At 30 rpm this shaft turns the eccentric that nods a toy's head. Along its axis from the inner face of the first bearing, a blind plastic bore of 3.1 mm and 4.6 mm deep, come a spring cup from 3.7 mm, a loose gear with a 3.1 mm bore up to 12.9 mm, the eccentric from 12.9 to 18.2 mm and a switch cam from 18.2 to 25.2 mm, whose hub runs in the second bearing between 18.4 and 21.9 mm. Eccentric and cam must turn with the shaft at a fixed angle to each other; the spring forces cup and eccentric apart with up to 17 N, which must not reach the bearings, torque peaks at 120 mN m, and a hand on the head can load the eccentric with 148 N at 16.7 mm. Yearly need: 300,000.

The 148 N sits about 3.4 mm from the middle of the second bearing on a span of 22.4 mm and bends the shaft with some 430 N mm. A 3 mm shaft with one flat, 1 mm from its axis, has a section modulus of 2.0 mm³ there: 215 MPa, which drawn C10C bears.

That single flat starts at 12.9 mm and runs to the end. It drives both eccentric and cam and sets the angle between them, and its start is a shoulder for the eccentric.

To keep the spring's thrust in the shaft I shut the stack in between a collar and an E-clip. The collar, 4.2 mm across and 3.5 mm long, takes 6.9 mm of wire, or 2.3 diameters, which one heading blow can gather. So the shaft is headed from wire with little waste. The clip's groove, 2.3 mm across, is turned afterwards, outside the loaded span, and the flat is ground.

The model, in build123d:

```python
"""Cam shaft, along z; the inner face of the first bearing lies at z = -7.9. The eccentric (CRANK_Y) stops where the flat starts. At its dead centre a hand on the head puts 148 N on it and 215 MPa in this shaft."""

from build123d import *

CAM_SHAFT_D, CAM_FLAT, CAM_SHAFT_Y = 3, 1, (-12.2, 19.5)  # one flat, so far from the axis, clocks both eccentric and switch cam
COLLAR_D, COLLAR_Y = 4.2, (-7.7, -4.2)  # the spring is shut in between this collar and the E-clip
CLIP_Y = 17.3
CLIP_GROOVE = 2.3
GROOVE_W = 0.65
CLIP_D = 6
CRANK_Y = (5, 7.3, 10.3)


def block(x=(-200, 100), y=(-120, 120), z=(-20, 140)):
    """A box between limits."""
    (x0, x1), (y0, y1), (z0, z1) = sorted(x), sorted(y), sorted(z)
    return Solid.make_box(x1 - x0, y1 - y0, z1 - z0, Plane((x0, y0, z0)))


def turned(*profile):
    """A solid of revolution about z from (radius, z) corners."""
    return Solid.revolve(Face(Wire.make_polygon([(r, 0, z) for r, z in profile])), 360, Axis.Z)


def cam_shaft_profile():
    """Corners (radius, z) of the shaft before flat and groove are cut."""
    r, (start, end) = CAM_SHAFT_D / 2, CAM_SHAFT_Y
    return [(0, start), (r - 0.3, start), (r, start + 0.3), (r, COLLAR_Y[0]), *((COLLAR_D / 2, y) for y in COLLAR_Y), (r, COLLAR_Y[1]), (r, end - 0.3), (r - 0.3, end), (0, end)]


def make_washer(bore, outside, thick):
    with BuildPart() as washer:
        add(turned((bore / 2, 0), (outside / 2, 0), (outside / 2, thick), (bore / 2, thick)))
    return washer.part


with BuildPart() as shaft:
    add(turned(*cam_shaft_profile()))
    add(block((CAM_FLAT, 5), (-5, 5), (CRANK_Y[0], CAM_SHAFT_Y[1])), mode=Mode.SUBTRACT)
    with Locations((0, 0, CLIP_Y)):
        add(make_washer(CLIP_GROOVE, CLIP_D, GROOVE_W), mode=Mode.SUBTRACT)

result = shaft.part
```
